This small sun gear drives the last stage of an aircraft servo. Zero is the face of the output shaft's disc in front of it.

Four planets with 18 teeth, module 0.5, 25° pressure angle, stand round it at 7.5 mm from the axis and reach from 0.15 to 6.15 mm. Behind them, from 6.3 to 8.8 mm, lies a steel carrier disc that drives the gear; nothing may stand out beyond 8.8 mm, where other planets run. The gear must be fixed in that disc with no separate fastener. It may touch the output disc at times.

The torque is 1.4 N·m, and 1.9 when the pilot overpowers the servo, which puts about 158 N on each of the four meshes. It turns at 75 rpm both ways in grease. We need 4,000 a year.

An orbit of 7.5 mm with 18-tooth planets at module 0.5 leaves 12 teeth for the sun. At 25° that is above the undercut limit of 2/sin² 25° = 11.2, so the roots stay full.

The same teeth run the whole length. The front 6 mm meshes and the last 2.5 mm presses into a matching hole in the carrier, so one hobbing pass makes both gear and spline. Length is 8.65 mm, which leaves 0.15 mm to the output disc and ends flush with the carrier.

Each tooth meets about three planets per turn, since they move round with the output, so I use 16MnCr5 with a case-hardened surface and a tough core. The end in the carrier stays soft, so that it can bed into its hole. The front face is ground because it may rub. Across the 4.75 mm root circle, 1.9 N·m gives 16T/πd³ = 90 MPa. Both ends have 0.3 mm chamfers.

CAD program (FreeCAD, mm):

```python
"""Output sun. Here z = 0 is the gear's front face, 0.15 mm behind the face of the output disc; z runs back toward the carrier."""

import math
import FreeCAD as App
import Part
from FreeCAD import Vector


def polar(radius, angle, z=0.0):
    return Vector(radius * math.cos(math.radians(angle)), radius * math.sin(math.radians(angle)), z)


PLANET_PLAY = 0.15
EDGE = 0.3
MODULE, PRESSURE_ANGLE, BACKLASH = 0.5, 25, 0.03
SUN_TEETH = 12
OUTPUT_PLANET_W = 6.0
CARRIER_T = 2.5
DISC_T = 3.9
FRONT_BEARING = (10, 22, 6, 13.8)
OUTPUT_BEARING = (10, 19, 5, 12.9)
NOSE_Z = -5.5
SPACER_L = 3.8
FRONT_BEARING_Z = NOSE_Z
SPACER_Z = FRONT_BEARING_Z + FRONT_BEARING[2]
BACK_BEARING_Z = SPACER_Z + SPACER_L
NOSE_END = BACK_BEARING_Z + OUTPUT_BEARING[2]
DISC_Z = NOSE_END + 0.3
OUTPUT_PLANET_Z = DISC_Z + DISC_T + PLANET_PLAY
CARRIER_Z = OUTPUT_PLANET_Z + OUTPUT_PLANET_W + PLANET_PLAY
OUTPUT_SUN_L = CARRIER_Z + CARRIER_T - OUTPUT_PLANET_Z


def tip_d(teeth):
    return MODULE * (teeth + 2)


def flank(teeth, thicker, low, high):
    """(radius, angle from the tooth's middle) up one involute flank."""
    pitch, alpha = MODULE * teeth / 2, math.radians(PRESSURE_ANGLE)
    base, involute = pitch * math.cos(alpha), lambda a: math.tan(a) - a
    half = (math.pi * MODULE / 2 + thicker) / (2 * pitch) + involute(alpha)
    start = max(low, base)
    radii = [low] * (low < base) + [start + (high - start) * (k / 4) ** 1.5 for k in range(5)]
    return [(r, math.degrees(half - involute(math.acos(min(base / r, 1))))) for r in radii]


def gear_flank(teeth):
    return flank(teeth, -BACKLASH, MODULE * (teeth / 2 - 1.25), tip_d(teeth) / 2)


def spline(points):
    curve = Part.BSplineCurve()
    curve.interpolate(points)
    return curve.toShape()


def toothed(teeth, side, z=0.0, phase=0.0):
    """The face inside a toothed outline with that flank, a tooth's middle at the angle phase."""
    edges, step = [], 360 / teeth
    for middle in (phase + k * step for k in range(teeth)):
        rise, fall = ([polar(r, middle + way * a, z) for r, a in side] for way in (-1, 1))
        root_middle = polar(side[0][0], middle + step / 2, z)
        next_rise = polar(side[0][0], middle + step - side[0][1], z)
        edges += [
            Part.LineSegment(rise[0], rise[1]).toShape(),
            spline(rise[-5:]),
            Part.Arc(rise[-1], polar(side[-1][0], middle, z), fall[-1]).toShape(),
            spline(fall[-5:]),
            Part.LineSegment(fall[1], fall[0]).toShape(),
            Part.Arc(fall[0], root_middle, next_rise).toShape(),
        ]
    return Part.Face(Part.Wire(edges))


teeth = SUN_TEETH
tip_r = tip_d(teeth) / 2

# Turned envelope: its cones chamfer the tooth tips and run on past them
section = Part.Face(Part.makePolygon([
    Vector(0, 0, 0),
    Vector(tip_r - EDGE, 0, 0),
    Vector(tip_r + EDGE, 0, 2 * EDGE),
    Vector(tip_r + EDGE, 0, OUTPUT_SUN_L - 2 * EDGE),
    Vector(tip_r - EDGE, 0, OUTPUT_SUN_L),
    Vector(0, 0, OUTPUT_SUN_L),
    Vector(0, 0, 0),
]))
# Start the turn in a tooth gap, so that the seam crosses no tooth
section.rotate(Vector(0, 0, 0), Vector(0, 0, 1), 180 / teeth)
envelope = section.revolve(Vector(0, 0, 0), Vector(0, 0, 1), 360)

gear = toothed(teeth, gear_flank(teeth), -1).extrude(Vector(0, 0, OUTPUT_SUN_L + 2))

result = gear.common(envelope).removeSplitter()
Part.show(result)
```
